This wheel drives the rubber track of a small indoor robot. It sits on a gearmotor's D-shaft, 3 mm in diameter and 2.5 across the flat, which ends 10 mm from the gearbox face; a bush stands 0.7 proud of that face. The track's middle lies 4.2 from the face. Its band is 2 mm thick and the shaft's axis is 19.5 above the floor. Inside the band are two rows of teeth, 4.6 wide at the base and 2.7 high, at 9.6 pitch and offset by half a pitch, with a groove of 1.6 between them. The motor's housing, up to the gearbox face, reaches 10.2 from the axis. The motor gives 0.045 N m in a push and 0.155 stalled. The gearbox bears 110 N when the wheel is fitted, and the wheel must come off again. Production takes 8,000 a year.

A radius of 17.5 mm follows from the axle height less the band, and 12 teeth then match the pitch. The teeth stand in two staggered rows on either side of a 1 mm disc, which runs in the track's groove. Teeth, rings and pegs taper away from that disc, so a simple two-plate mould releases them in ABS.

The hub must grip without overloading the gearbox. Its bore starts 0.05 mm loose and grips only over the last 1.5 mm, at the outer end. A slit 1 mm wide, opposite the flat, lets the hub spring open there.

The flat carries the torque. At first only its outer 2 mm or so bear, since the rest has 0.025 mm of play, and a push would put 3 × 45 / (1.12² × 2) = 54 MPa on their edge. That is above the yield of ABS, so the edge gives until the hub has turned about 1.3° and the flat bears over about 8 mm. In a push its edge then sees 3 × 45 / (1.12² × 8) = 13 MPa on average along the hub. A full stall makes 46 MPa, about the yield of ABS, so repeated pushes and stalls, both ways, are to be tested, and the grip after them.

The hub ends 0.5 mm short of the bush and flush with the shaft. Twelve pegs on the inner side pass round the motor's housing with about 0.5 mm to spare.

CAD program (FreeCAD, mm):

```python
"""Drive sprocket. z = 0 is the middle of the guide disc, 4.2 mm from the gearbox face, and z runs outward, away from the motor."""

import math
import FreeCAD as App
import Part
from FreeCAD import Vector

SPROCKET_R, SPROCKET_TEETH = 17.5, 12
TOOTH_STEP = 360 / SPROCKET_TEETH
DISC_T, ROWS_W, SPROCKET_W = 1, 8.2, 13.4
LIP_Z, WEB_Z, RING_Z, WEB_FILLET = 6, 1.7, -2.2, 0.5
PEG_Z = LIP_Z - SPROCKET_W
RING_IN_R, RING_OUT_R = 10.8, 13.2
TOOTH_ROOT_W, TOOTH_W, TOOTH_CORNER_R = 3.8, 4.2, 1.5
BEVEL_R, BEVEL_DROP = 14.9, 1.1
PEG_IN_W, PEG_OUT_W = 3, 3.5
HUB_D, HUB_ROOT_D, HUB_IN_Z, HUB_OUT_Z = 7.4, 9.2, -3, 5.8
SLIT_W, SLIT_R = 1, 7.6
SHAFT_D = 3
SHAFT_FLAT = 2.5
SHAFT_PRESS = 0.1
SHAFT_PLAY = 0.05
GRIP_L = 1.5
GRIP_RAMP = 1
LEAD_IN = 0.3
DRAFT = 0.5

ORIGIN, Z_AXIS = Vector(0, 0, 0), Vector(0, 0, 1)


def drafted(section, start, end, angle=DRAFT):
    """The section, drawn from height start to height end and narrowing on the way."""
    inset = abs(end - start) * math.tan(math.radians(angle))
    return Part.makeLoft([section(start, 0), section(end, inset)], True, True)


def profile_face(points):
    """A face in the XZ plane from (x, z) points."""
    corners = [Vector(x, 0, z) for x, z in points]
    return Part.Face(Part.makePolygon(corners + corners[:1]))


def revolved(points):
    """The (x, z) profile, turned about the z axis."""
    return profile_face(points).revolve(ORIGIN, Z_AXIS, 360)


def trapezoid(root, tip, root_w, tip_w, z, inset=0, corner_r=0):
    """A wire along x at height z, its sides moved in by inset and its tip corners rounded."""
    lean = math.atan2((tip_w - root_w) / 2, tip - root)

    def half_w(x):
        return root_w / 2 + (x - root) * math.tan(lean) - inset / math.cos(lean)

    x0, x1 = root + inset, tip - inset
    if not corner_r:
        corners = [Vector(x0, -half_w(x0), z), Vector(x1, -half_w(x1), z), Vector(x1, half_w(x1), z), Vector(x0, half_w(x0), z)]
        return Part.makePolygon(corners + corners[:1])

    r = corner_r - inset
    cx = x1 - r
    cy = half_w(cx) - r / math.cos(lean)

    def on_corner(angle, side):
        return Vector(cx + r * math.cos(angle), side * (cy + r * math.sin(angle)), z)

    side_angle = math.pi / 2 + lean
    low = [on_corner(a, -1) for a in (side_angle, side_angle / 2, 0)]
    high = [on_corner(a, 1) for a in (0, side_angle / 2, side_angle)]
    root_low, root_high = Vector(x0, -half_w(x0), z), Vector(x0, half_w(x0), z)
    curves = [
        Part.LineSegment(root_low, low[0]),
        Part.Arc(*low),
        Part.LineSegment(low[2], high[0]),
        Part.Arc(*high),
        Part.LineSegment(high[2], root_high),
        Part.LineSegment(root_high, root_low),
    ]
    return Part.Wire([c.toShape() for c in curves])


def sprocket_tooth(z, inset):
    root, tip = RING_OUT_R - 0.7, SPROCKET_R - 0.05
    return trapezoid(root, tip, TOOTH_ROOT_W, TOOTH_W, z, inset, TOOTH_CORNER_R)


def sprocket_peg(z, inset):
    inner, outer = RING_IN_R - 0.1, RING_OUT_R + 0.2
    return trapezoid(inner, outer, PEG_IN_W, PEG_OUT_W, z, inset)


def hub_slit(z, inset):
    return trapezoid(0, SLIT_R, SLIT_W, SLIT_W, z, inset)


def around(shape, start=0):
    """Copies of the shape, one per tooth."""
    return [shape.rotated(ORIGIN, Z_AXIS, start + i * TOOTH_STEP) for i in range(SPROCKET_TEETH)]


def sprocket_wheel():
    """The wheel without its hub: web, guide disc, lip, two staggered rows of teeth, and the pegs."""
    half, top = DISC_T / 2, ROWS_W / 2
    parts = []
    for s, start in ((-1, 0), (1, TOOTH_STEP / 2)):  # inward, outward
        tooth = drafted(sprocket_tooth, s * half, s * top, 2 * DRAFT)
        bevel = revolved([(-BEVEL_R, s * top), (-SPROCKET_R, s * (top - BEVEL_DROP)), (-SPROCKET_R, s * top)])
        parts += around(tooth.cut(bevel), start)

    disc = revolved([(0, -half), (RING_IN_R - 0.25, -half), (RING_IN_R - 0.2, RING_Z), (RING_OUT_R - 0.1, RING_Z), (RING_OUT_R - 0.05, -half),
                     (SPROCKET_R, -half), (SPROCKET_R, half), (RING_OUT_R + 0.1, half), (RING_OUT_R, LIP_Z), (RING_IN_R, LIP_Z),
                     (RING_IN_R - 0.1, WEB_Z), (0, WEB_Z)])
    web_edges = [e for e in disc.Edges if isinstance(e.Curve, Part.Circle)
                 and e.Curve.Radius < RING_IN_R - 0.05 and e.CenterOfMass.z > RING_Z + 0.1]
    disc = disc.makeFillet(WEB_FILLET, web_edges)

    parts += around(drafted(sprocket_peg, -half, PEG_Z, 2 * DRAFT))
    return disc.multiFuse(parts).removeSplitter()


def d_section(diameter, across_flat, z):
    """A D-shaft's section at height z, its flat toward -x."""
    r = diameter / 2
    x = r - across_flat
    y = math.sqrt(r**2 - x**2)
    low, high = Vector(x, -y, z), Vector(x, y, z)
    arc = Part.Arc(low, Vector(r, 0, z), high)
    return Part.Face(Part.Wire([arc.toShape(), Part.LineSegment(high, low).toShape()]))


def drive_wheel():
    """The drive sprocket without its bore and slit."""
    hub = revolved([(0, HUB_IN_Z), (HUB_D / 2, HUB_IN_Z), (HUB_ROOT_D / 2, -DISC_T / 2), (HUB_ROOT_D / 2, WEB_Z), (HUB_D / 2, HUB_OUT_Z), (0, HUB_OUT_Z)])
    return sprocket_wheel().fuse(hub).removeSplitter()


ramp_z = HUB_OUT_Z - GRIP_L - GRIP_RAMP
loose_d, loose_flat = SHAFT_D + SHAFT_PLAY, SHAFT_FLAT + SHAFT_PLAY
grip_d, grip_flat = SHAFT_D - SHAFT_PRESS, SHAFT_FLAT - SHAFT_PRESS

# The flat carries the torque and the slit lets the hub spring; the track, guided by a free-running wheel at its other end, also keeps it on.
grip = d_section(grip_d, grip_flat, -SPROCKET_W).extrude(Vector(0, 0, 2 * SPROCKET_W))
loose = d_section(loose_d, loose_flat, HUB_IN_Z).extrude(Vector(0, 0, ramp_z - HUB_IN_Z))

ramp = Part.makeCone(loose_d / 2, grip_d / 2, GRIP_RAMP, Vector(0, 0, ramp_z))
ramp_flat = profile_face([(-SHAFT_D, ramp_z), (loose_d / 2 - loose_flat, ramp_z),
                          (grip_d / 2 - grip_flat, ramp_z + GRIP_RAMP), (-SHAFT_D, ramp_z + GRIP_RAMP)])
ramp_flat.translate(Vector(0, -SHAFT_D, 0))
ramp = ramp.cut(ramp_flat.extrude(Vector(0, 2 * SHAFT_D, 0)))

lead_in = Part.makeCone(SHAFT_D / 2 + LEAD_IN, 0, SHAFT_D / 2 + LEAD_IN, Vector(0, 0, HUB_IN_Z))
slit = drafted(hub_slit, HUB_OUT_Z, HUB_IN_Z, -DRAFT)

sprocket = drive_wheel()
for tool in (grip, loose, ramp, lead_in, slit):
    sprocket = sprocket.cut(tool)

result = sprocket.removeSplitter()
Part.show(result)
```
